The vertical ram of a painting machine carries two rubber buffers, one above the other. This fixed piece stands between them and ends the stroke both ways. Datum: the rear face of the bracket that holds it.

- The bracket is 12 mm thick, with one clearance hole for an M6 screw, which can be reached from the front.
- The ram's face passes 24 mm behind the datum and must not be touched.
- The buffers are 20 mm in diameter, point toward the bracket and fill the depth from 2 to 24 mm. Their axes are 338 mm apart, in one vertical line with the hole. They strike with their sides.
- The ram needs at least 290 mm of travel.
- Worst load: 590 N, the drive's peak push plus the ram's weight.
- 120 a year.

A round peg suits this job, since it meets both buffers alike and can't be fitted at a wrong angle. Its diameter comes out of the stroke: 338 less one buffer diameter less 18 mm leaves 300 mm of travel.

It is 22 mm long. That laps 20 mm of each buffer and stays 2 mm off the ram.

One M6 screw from the front holds it, in a thread that runs right through the peg. The push acts about 12 mm out from the bracket, so it tips the peg with 590 x 12 = 7 N m. The screw clamps with some 6 kN on a foot of 8.5 mm radius, which resists 51 N m. Friction alone, at 0.15, holds 900 N against sliding.

Turned from 6061-T6 bar, drilled, tapped and parted off, it has a small chamfer at both ends and no front or back. It is anodised.

The part in OpenSCAD (millimetres):

```openscad
// Z stop. Its foot, on the bracket's rear face, is z = 0; z points to the rear, toward the ram.

$fn = 96;

LEAD_IN = 0.5;
BUFFER_H = 22;
Z_STOP_D = 18;
BORE_D = 6;
eps = 0.01;

// A shaft about z with a lead-in at both ends.
module shaft(d, h) {
    rotate_extrude()
        polygon([
            [0, 0],
            [d / 2 - LEAD_IN, 0],
            [d / 2, LEAD_IN],
            [d / 2, h - LEAD_IN],
            [d / 2 - LEAD_IN, h],
            [0, h]
        ]);
}

difference() {
    shaft(Z_STOP_D, BUFFER_H);
    translate([0, 0, -eps])
        cylinder(d = BORE_D, h = BUFFER_H + 2 * eps);
}
```
